- Part of the air inlet that helps a vacuum pump clear damp gas. Air passes inwards through this piece; gas must not come back.
- It sits in an aluminium pocket 8.8 mm wide and 8 mm deep. At the bottom a ledge remains round a 7 mm bore.
- In that bore a light spring pushes a 6 mm rubber ball outwards against this piece.
- Over the pocket's mouth, 0.05 mm away, turns the flat face of a rotary valve. Its 2 mm air hole stops over the pocket's axis.
- The joint to that face is sealed by an O-ring, 6 mm bore and 1.5 mm cord.
- Up to 1 bar across it; air and water vapour.
- It must come out for cleaning, though nothing can grip it from the side. 4,000 a year.

The piece is a small bush with a seal at each end, so it is turned from stainless steel 304, which keeps a clean edge for the ball in damp air.

The body is 8.7 mm across, an easy slip fit, and rests on the ledge. It stops 1.1 mm short of the pocket's mouth. With the 0.05 mm beyond, the O-ring has 1.15 mm of height for its 1.5 mm cord, a squeeze of 23%. A nose of 4.5 mm stands inside the ring and ends 0.15 mm below the turning face, so it keeps the ring in place without rubbing.

The air hole is 2.5 mm wide. The ball closes on its inner edge, and one bar of outside air opens it with 0.1 × π/4 × 2.5² = 0.5 N, which a light spring allows.

The outer half of the hole is threaded M3, for which 2.5 mm is the tapping size. Any M3 screw then draws the bush out.

The model, in build123d:

```python
"""Ballast seat. It slips into its pocket: an O-ring round its nose, the check ball below, an M3 thread to draw it out"""

from build123d import *

SEAT_H, SEAT_D, SEAT_NOSE, SEAT_HOLE, SEAT_GLAND = 8, 8.8, 4.5, 2.5, 1.1


def rod(d, z0, z1, at=(0, 0)):
    return Solid.make_cylinder(d / 2, abs(z1 - z0), Plane((*at, min(z0, z1))))


with BuildPart() as p:
    add([rod(SEAT_D - 0.1, 0, SEAT_H - SEAT_GLAND), rod(SEAT_NOSE, 0, SEAT_H - 0.1)])
    add([rod(SEAT_HOLE, 0, SEAT_H), rod(3, SEAT_H / 2, SEAT_H)], mode=Mode.SUBTRACT)

result = p.part
```
